- Hangs under a pool cleaner, carries a floor shoe, and closes the gap above it so that suction stays underneath. Eight per machine: 480,000 a year.
- Datum: the upper hinge axis, at mid-width. Neighbouring brackets repeat every 50.2 mm.
- Rail: holds only the hinge's ends, in 5.4 mm rounds; the middle is open for 15.1 mm each side. Below the rounds is a 3.3 mm slot, tilted 20°, along which the bracket is slid in.
- Shoe: a snap clip 24.8 mm wide, for a 5 mm pin, on an axis 33 mm below.
- Motion: it rests 20° outward from vertical, rises 41° and drops 12.6°. The drop must end against a rail edge 10 mm below the axis and 1.6 mm inboard. Each row's two end brackets meet this edge at both ends, its two middle ones only at their outer end: their inner end is held by the throat, the suction inlet's snap-in piece, whose jaws stop 5.2 mm below the axis.
- Push from an obstacle: up to 70 N.
- Sand and pool water, no grease.

With 480,000 a year, hinge pins, panel and stops should be one piece without slides. Acetal gives pins that turn wet and ungreased and survive the shoe's clip being snapped on and off.

Both pins are 5 mm. If 70 N pushed at the middle of the lower one, free over 25.4 mm, it would see 70 × 25.4/4/12.3 = 36 MPa, which acetal bears.

The panel is 2.6 mm thick, so it slides along the 3.3 mm slot while the thicker pin can't drop through. Near the upper pin it is only 26 mm wide and fits between the rail's holders. Below them it widens to 48.5 mm, which leaves 1.7 mm to the next bracket and little room for water to bypass.

Round the lower pin a 25.4 mm window leaves room for the clip, with set-back panels closing the sides. Two pads on the inner face are there to meet the rail's edge, or a matching one on the throat, and end the drop. The mould parts through both pins.

The pads touch 8.7 mm below the axis, so 70 N on the lower pin presses them with 70 × 33/8.7 = 266 N and the upper pin with 196 N. With both pads in touch, the 26 mm neck sees 196 × 7.5/(26 × 2.6²/6) = 50 MPa, which acetal bears. But with throat jaws that stop 5.2 mm below the axis, the four middle brackets would meet only the rail, with one pad, 22 mm off centre, which would twist the neck: 3 × 266 × 22/(26 × 2.6²) = 100 MPa in shear, where acetal yields near 40. So the throat's designer is asked to take both jaws 4.8 mm further down, to the same edge as the rail's, 10 mm below the axis and with the added part's face 1.6 mm inboard, so that both pads bear. Each jaw then stops two brackets and takes about half of each one's 266 N. The pads suit that edge as they are, but the throat must have it before these are made: until then the four middle brackets don't bear the 70 N.

CAD program (CadQuery, mm):

```python
"""Skirt bracket."""

import cadquery as cq

HINGE_D = 5
BRACKET_L = 33
BRACKET_W = 48.5
BRACKET_TAB_W = 26
BRACKET_T = 2.6
CLIP_W = 24.8


def make_skirt_bracket():
    """It hangs from its upper pin at the origin, with its outer face toward -y."""
    half, tab, t = BRACKET_W / 2, BRACKET_TAB_W / 2, BRACKET_T / 2
    clip = CLIP_W / 2 + 0.3

    pins = (
        cq.Workplane("YZ", origin=(-half, 0, 0))
        .pushPoints([(0, 0), (0, -BRACKET_L)])
        .circle(HINGE_D / 2)
        .extrude(BRACKET_W)
        .edges("%CIRCLE")
        .chamfer(0.4)
    )
    plate = (
        cq.Workplane("XZ")
        .polyline([(-tab, 0), (tab, 0), (tab, -7.5), (half, -7.5), (half, -23.5), (-half, -23.5), (-half, -7.5), (-tab, -7.5)])
        .close()
        .extrude(t, both=True)
    )
    bar = cq.Workplane(origin=(-half, 0.6, -27)).box(BRACKET_W, 1.9, 6, centered=False)
    bracket = pins.union(plate).union(bar)

    arm = cq.Workplane(origin=(clip, 0.6, -BRACKET_L)).box(half - clip, 1.9, BRACKET_L - 22, centered=False)
    rib = cq.Workplane(origin=(clip, -t, -BRACKET_L)).box(1.5, t + 1, BRACKET_L - 22, centered=False)
    # pads that stop the drop
    pad = (
        cq.Workplane("YZ", origin=(tab + 0.5, 0, 0))
        .polyline([(0, -7.5), (t + 1.4, -7.5), (t + 1.4, -16), (0, -19.5)])
        .close()
        .extrude(half - tab - 0.5)
    )
    pad = pad.edges("|X and >Y").edges(">Z").fillet(1)
    pad = pad.edges("|X and >Y").edges("<Z").fillet(3)

    for side in (arm, rib, pad):
        bracket = bracket.union(side).union(side.mirror("YZ"))
    return bracket


result = make_skirt_bracket()
```
